- One M5 button-head screw, head 9.5 mm, must load two spring stacks at once. This part passes its pull to both.
- Datum: the top of the outer stack, z up to the screw head.
- Outer stack: disc springs with 8.2 mm bore and 16 mm outside, top at z = 0, needing 139 N on their inner edge.
- Inner stack: disc springs with 5.2 mm bore and 10 mm outside, top at z = -3.35, needing 152 N on their inner edge.
- The outer springs need a guide through their bore.
- Room above z = 0: 16.4 mm diameter. The 20 mm screw keeps its full thread if its head sits no more than 1.5 mm above z = 0.
- 475 °C, vacuum, traces of fluorine plasma; taken apart at each rebuild.
- Volume: 300 a year.

The two spring heights differ by 3.35 mm, so a stepped bush turns one screw's travel into two set loads. That step is the size that matters. End and shoulder are turned in one chucking, so it depends on one set-up.

The shank is 8 mm, a guide for the 8.2 mm springs, and its end presses the inner stack. A 5.3 mm bore clears the screw and leaves a 1.35 mm wall: 152 N on 28 mm² is 5 MPa.

The flange is 11 mm wide and 1 mm thick. It can be this thin because the outer springs press at 8.2 mm diameter, directly under the 9.5 mm screw head, so it hardly bends.

Nickel alloy 625 keeps its strength at 475 °C and resists the fluorine. A 0.3 mm chamfer leads the shank into the springs.

The part in CadQuery (millimetres):

```python
"""Hub bush."""

import cadquery as cq

PLATE_T = 6
BOSS_TOP = 16
DISC_T = 4
COLLAR_T = 3
ARM_Z = PLATE_T + DISC_T + COLLAR_T
LEDGE_Z = 9
M5_CLEAR = 5.3
M5_WASHER_T = 1
SHIM_T = 0.2
STACK = 3
DISC_SPRING = (8.2, 16, 0.4, 0.6)  # DIN 2093 C, 0.9 free: 139 N cold, 117 N at 475 C
EYE_SPRING = (5.2, 10, 0.4, 0.55)  # DIN 2093 B, 0.7 free: 152 N cold, 132 N at 475 C
EYE_T = 2
EYE_SPRING_Z, DISC_SPRING_Z = BOSS_TOP + EYE_T + M5_WASHER_T, ARM_Z + LEDGE_Z + SHIM_T
BUSH_D, BUSH_FLANGE_D, BUSH_FLANGE_T = 8, 11, 1
BUSH_Z = DISC_SPRING_Z + STACK * DISC_SPRING[3]
BUSH_L = BUSH_Z - EYE_SPRING_Z - STACK * EYE_SPRING[3]
BREAK = 0.3

bush = (
    cq.Workplane("XY")
    .circle(BUSH_FLANGE_D / 2)
    .extrude(BUSH_FLANGE_T)
    .union(cq.Workplane("XY").circle(BUSH_D / 2).extrude(-BUSH_L))
    .faces("<Z")
    .edges()
    .chamfer(BREAK)
    .faces(">Z")
    .workplane()
    .hole(M5_CLEAR)
)

result = bush
```
